- A hand crank in a switch drive pushes a solenoid plunger to and fro through this part.
- Datum: the underside of the crank, a steel arm 3 thick and 11 wide. A lid passes 0.5 above the arm's upper face, but its bush round the crank's spindle comes down to 0.1 above it. The bush is 12 across, and its axis lies 8.4 from the part's.
- The plunger is 14 thick and lies across, its top 4.5 below the datum. It has a ring groove 3.4 wide, down to a core whose top is 9 below the datum.
- As the crank turns, the part wanders up to 2.9 sideways from the plunger's centre line and must stay in the groove.
- At one end of the stroke a steel plate of the solenoids' frame stands 3.25 from the part's axis. Its top is 0.5 below the datum.
- Worst load: someone leans on the handle with the plunger at its stop, 370 N sideways in the groove.
- It must never come loose, since it can't be reached once the drive is shut. Greased, indoors.
- 3,000 a year.

With 0.5 mm above the crank, and 0.1 mm under the bush, there is no room for a nut or a raised head. So it is a shoulder rivet: a 4 mm shank through the crank, set flush into a countersink of 5.6 mm. The head's edge reaches 0.4 mm under the bush, so it must not stand proud.

Below the crank comes a collar of 6 mm, 4.2 long, which ends 0.3 mm above the plunger. It clears the frame's plate by 0.25 mm, or by 0.15 mm with the groove's play taken up, so it can't be much thicker. Its shoulder bears on the crank and shares the bending. With the pin off the plunger's centre line, the load acts about 6.5 mm below the crank, and a bare 4 mm shank would see 370 N x 6.5 mm / 6.3 mm3 = 380 MPa.

The tip is 3.2 mm thick, for 0.2 mm of play in the groove, and reaches 8 mm down, 1 mm short of the plunger's core. At its root it sees 370 x 2.3 / 3.2, about 265 MPa. Bright drawn 304 bears that, and sets without splitting. It also needs no plating, which riveting would crack. The pin is turned from bar and chamfered at the tip.

CAD program (FreeCAD, mm):

```python
"""Crank pin. A shoulder rivet of bright drawn 304, which sets without splitting. 60 N on the handle press it against the stopped plunger with 370 N."""

import FreeCAD as App
import Part
from FreeCAD import Vector

EDGE_BREAK = 0.3
CRANK_T = 3
CRANK_SHANK, CRANK_HEAD, CRANK_COLLAR, CRANK_TIP = 4, 5.6, (6, 4.2), (3.2, 8)  # its pin: diameters, and how far collar and tip reach down


def boss(d, zs):
    """A round boss."""
    return Part.makeCylinder(d / 2, zs[1] - zs[0], Vector(0, 0, zs[0]))


def crank_pin_blank(proud):
    """As turned, its shank standing so far out of the crank. Its shoulder lies on z = 0."""
    collar, tip = [boss(d, (-reach, 0)) for d, reach in (CRANK_COLLAR, CRANK_TIP)]
    pin = collar.fuse(tip).removeSplitter()
    pin = pin.makeChamfer(EDGE_BREAK, [min(pin.Edges, key=lambda e: e.CenterOfMass.z)])
    return pin.fuse(boss(CRANK_SHANK, (0, CRANK_T + proud))).removeSplitter()


sunk = (CRANK_HEAD - CRANK_SHANK) / 2
head = Part.makeCone(CRANK_SHANK / 2, CRANK_HEAD / 2, sunk, Vector(0, 0, CRANK_T - sunk))
pin = crank_pin_blank(0).fuse(head).removeSplitter()

result = pin
Part.show(result)
```
